- Closes both holes of a socket. Two pins together must open it; one object alone must not.
- Datum: socket axis and the part's underside at rest, z toward the user, y up; mm.
- Pins: 4.8 diameter, ends rounded to a radius of 2, at x ±9.5, coming down through 5.5 holes in a floor at z 6.7.
- Tray: floor at z −1.2, with a rail 1.2 wide along y, its top at z 0. Room for wings: x ±13.3, y −8.9 to 3.2. Room for a stem: x ±4.9, y −12.6 to 13.4.
- Catches 0.8 high on the tray's floor, outside x ±10.5, from y −3.4 to −4.9.
- A 6 mm post on the axis; an upper rail at z 4.7.
- Spring: 4 outside, axis at z 2, from y −13.4 to −4.4 at rest. It pushes toward +y with 0.8 N, and with 2.7 N after 6 mm.
- Dry rooms, flame retardant, holds no live parts.
- 300,000 a year.

The plug's straight push has to become sideways travel, so each wing carries a 45° ramp behind its hole. The ramp's low edge lies at y 2.9 and clears a 4.8 pin after 5.3 of the 6 mm. At friction 0.3 the plug needs about 10 N; at 0.41 the ramps would jam. Hence smooth, flame-retardant PA6, injection moulded.

The wings reach x ±12.8 and the part rests only on the middle rail. One object tilts it, and the wing drops against the catch. Two pins keep it level, 0.4 above the catches.

Wings are 5.5 high at most, which leaves 1.2 above for the tilt. They are hollowed from below to avoid thick lumps, each from x 4.5 to 11.5, which leaves 1.2 to the stem's slot. A hollow only 4 wide, centred under the pin, would leave a solid block 4.2 thick beside the slot, three and a half times the walls of 1.2, which would sink and slow the moulding.

The stem is 4.4 thick, with a slot 6.6 wide round the post. Its top end stops on the tray's wall at rest. At its foot an open seat takes the spring on a small spigot, and 1 x 2 chamfers lead the foot into its channel when a plug comes askew.

The part in CadQuery (millimetres):

```python
"""Shutter. Two pins on the ramps drive it aside; one pin tilts it on its rail into a catch."""

import math
import cadquery as cq

DRAFT = 0.5
FIT = 0.1
PLAY = 0.2
SLIDE = 0.3
PITCH = 19
BOSS_D = 6
RAMP = 45
RAMP_L = 5
RAMP_EDGE = 0.5
WING_X, WING_Y, STEM_X, STEM_H, STEM_TOP, STEM_FOOT, BAR = 12.8, 2.9, 4.6, 4.4, 13.4, -6.4, 1.2
TOE_W, TOE_L, SPIGOT_H, SPIGOT_L = 1, 2, 2.8, 1.8  # the chamfers that lead the foot into its channel, and the spring's spigot
RAMP_H = RAMP_EDGE + RAMP_L * math.tan(math.radians(RAMP))
SPRING_D = 4
SPRING_Y = -(BOSS_D / 2 + PLAY + BAR)
CORE_IN, CORE_OUT = BOSS_D / 2 + SLIDE + BAR, PITCH / 2 + 2  # the wings' hollows reach in to a wall beside the slot


def above_ramp(y, z):
    """The space above a ramp that passes through y, z."""
    normal = (0, math.sin(math.radians(RAMP)), math.cos(math.radians(RAMP)))
    return cq.Workplane(cq.Plane((0, y, z), (1, 0, 0), normal)).rect(40, 40).extrude(20)


def shutter_core():
    """The hollows under the shutter's two ramps and its spigot."""
    core = (
        cq.Workplane("XY")
        .rarray(CORE_IN + CORE_OUT, 1, 2, 1)
        .rect(CORE_OUT - CORE_IN, 2 * (WING_Y - BAR))
        .extrude(RAMP_H, taper=DRAFT)
        .cut(above_ramp(WING_Y - BAR - FIT, 0))
    )
    spring = (
        cq.Workplane("XY", origin=(0, SPRING_Y - 2, 0))
        .rect(SPRING_D + 2 * PLAY, 4)
        .extrude((SPRING_D - SPIGOT_H) / 2)
    )
    return core.union(spring)


wings = (
    cq.Workplane("XY")
    .rarray(WING_X + STEM_X - FIT, 1, 2, 1)
    .rect(WING_X - STEM_X + FIT, 2 * WING_Y)
    .extrude(RAMP_H, taper=DRAFT)
    .cut(above_ramp(WING_Y, RAMP_EDGE))
)

stem_outline = (
    cq.Sketch()
    .polygon([
        (-STEM_X, STEM_TOP),
        (-STEM_X, STEM_FOOT + TOE_L),
        (-(STEM_X - TOE_W), STEM_FOOT),
        (STEM_X - TOE_W, STEM_FOOT),
        (STEM_X, STEM_FOOT + TOE_L),
        (STEM_X, STEM_TOP),
        (-STEM_X, STEM_TOP),
    ])
    .vertices()
    .fillet(0.5)
)
stem = cq.Workplane("XY").placeSketch(stem_outline).extrude(STEM_H, taper=DRAFT)

# slot round the screw's boss
slot = (
    cq.Workplane("XY", origin=(0, (STEM_TOP + SPRING_Y) / 2, STEM_H))
    .slot2D(STEM_TOP - SPRING_Y - 2 * BAR, BOSS_D + 2 * SLIDE, 90)
    .extrude(-STEM_H, taper=DRAFT)
)

# seat for the spring
seat = (
    cq.Workplane("XY", origin=(0, SPRING_Y - 2, STEM_H))
    .rect(SPRING_D + 2 * PLAY, 4)
    .extrude(-STEM_H, taper=DRAFT)
)

# spigot that keeps the spring in its seat
spigot = (
    cq.Workplane("XY", origin=(0, SPRING_Y + (BAR / 2 - SPIGOT_L) / 2, 0))
    .placeSketch(cq.Sketch().rect(BAR, SPIGOT_L + BAR / 2).vertices().fillet(0.4))
    .extrude((SPRING_D + SPIGOT_H) / 2, taper=DRAFT)
)

result = wings.union(stem).cut(slot).cut(seat).union(spigot).cut(shutter_core())
```
